This piece edges one quarter of a cargo deck's long sides, holds down the deck panel and offers lashing holes. Measured from the vehicle's mid-length, it starts at 495 mm, where it is welded to a middle length 152 mm high with 40 mm flanges, which over its last 74 mm has lost its upper flange and the top 10 mm of its web to a gutter. It ends at a corner at 1,220 mm, where a bracket welded to its back carries the edge round by 42 degrees behind a bolted cover. Panel screws stand at 604, 906 and 1,195 mm, 23 mm in from the outer face, in rivet nuts that need 9 mm holes. Lashing holes of 12 mm continue a 302 mm pitch in two rows 102 mm apart. An evenly spread payload puts about 220 N on it. It lives outdoors; 200 are made a year.

The load is small, so stiffness against knocks and a straight edge matter more than strength. A channel of 3 mm S355, 152 mm high with 40 mm flanges, continues the middle length. It is laser cut with all its holes and folded twice.

The piece stops 1.5 mm short of the corner, and both flanges are mitred there to clear the next length as the edge turns.

The three rivet-nut holes are cut in both flanges, though only the upper ones are used. With the lashing rows symmetrical about mid-height, the piece can then be turned over, and one part fits all four quarters of the deck.

CAD program (FreeCAD, mm):

```python
"""Side band."""

import math
import FreeCAD as App
import Part
from FreeCAD import Vector

DECK_Y = 1448
CLIP_X, CLIP_Y = 205, 228  # clipped corners
BAND_H = 152
BAND_T = 3
BAND_FLANGE = 40
BAND_JOINT = 495  # where the three lengths of a side band meet
BAND_HOLE = 12
HOLE_ROW = 51
SIDE_PITCH = 302
CORNER_GAP = 1.5
SCREW_INSET = 23
NUT_HOLE = 9
SIDE_SCREWS = (604, 906, 1195)


def tan(angle):
    return math.tan(math.radians(angle))


def both(values):
    return [s * v for v in values for s in (-1, 1)]


def channel(height, flange, t):
    """Web on x = 0, flanges toward +x."""
    h = height / 2
    bend = 2 * t  # outside radius, the inside one is t
    c = h - bend
    outer, inner = bend * math.sqrt(0.5), t * math.sqrt(0.5)
    runs = [
        [(flange, -h), (bend, -h)],
        [(bend, -h), (bend - outer, -c - outer), (0, -c)],
        [(0, -c), (0, c)],
        [(0, c), (bend - outer, c + outer), (bend, h)],
        [(bend, h), (flange, h)],
        [(flange, h), (flange, h - t)],
        [(flange, h - t), (bend, h - t)],
        [(bend, h - t), (bend - inner, c + inner), (t, c)],
        [(t, c), (t, -c)],
        [(t, -c), (bend - inner, -c - inner), (bend, t - h)],
        [(bend, t - h), (flange, t - h)],
        [(flange, t - h), (flange, -h)],
    ]
    edges = []
    for run in runs:
        points = [Vector(x, y, 0) for x, y in run]
        curve = Part.Arc(*points) if len(points) == 3 else Part.LineSegment(*points)
        edges.append(curve.toShape())
    return Part.Face(Part.Wire(edges))


CORNER_TURN = math.degrees(math.atan2(CLIP_X, CLIP_Y))
SIDE_L = DECK_Y - CLIP_Y


def band(t, flange, start, end, turns=(0, 0)):
    """A length of channel; where the band turns a corner its flanges are mitred."""
    section = channel(BAND_H, flange, t)
    section.Placement = App.Placement(
        Vector(start + CORNER_GAP * bool(turns[0]), 0, 0), App.Rotation(Vector(0, 1, 0), 90)
    )
    piece = section.extrude(Vector(end - start - CORNER_GAP * sum(map(bool, turns)), 0, 0))
    for x, way, turn in ((start, 1, turns[0]), (end, -1, turns[1])):
        if turn:
            back = [x + way * (depth * tan(turn / 2) + 0.5) for depth in (2 * t + 1, flange + 1)]
            outline = [(x, 1), (back[0], 1), (back[0], -2 * t - 1), (back[1], -flange - 1), (x, -flange - 1), (x, 1)]
            for y in both([BAND_H / 2 - t]):
                mitre = Part.Face(Part.makePolygon([Vector(px, y - t - 2, pz) for px, pz in outline]))
                piece = piece.cut(mitre.extrude(Vector(0, 2 * (t + 2), 0)))
    return piece


piece = band(BAND_T, BAND_FLANGE, BAND_JOINT, SIDE_L, (0, CORNER_TURN))

holes = [
    Part.makeCylinder(BAND_HOLE / 2, BAND_T + 2, Vector(k * SIDE_PITCH, y, -BAND_T - 1))
    for k in (2, 3, 4)
    for y in both([HOLE_ROW])
]
# both flanges, so that it fits either way up
holes += [
    Part.makeCylinder(NUT_HOLE / 2, BAND_H + 2, Vector(x, -BAND_H / 2 - 1, -SCREW_INSET), Vector(0, 1, 0))
    for x in SIDE_SCREWS
]

result = piece.cut(holes)
Part.show(result)
```
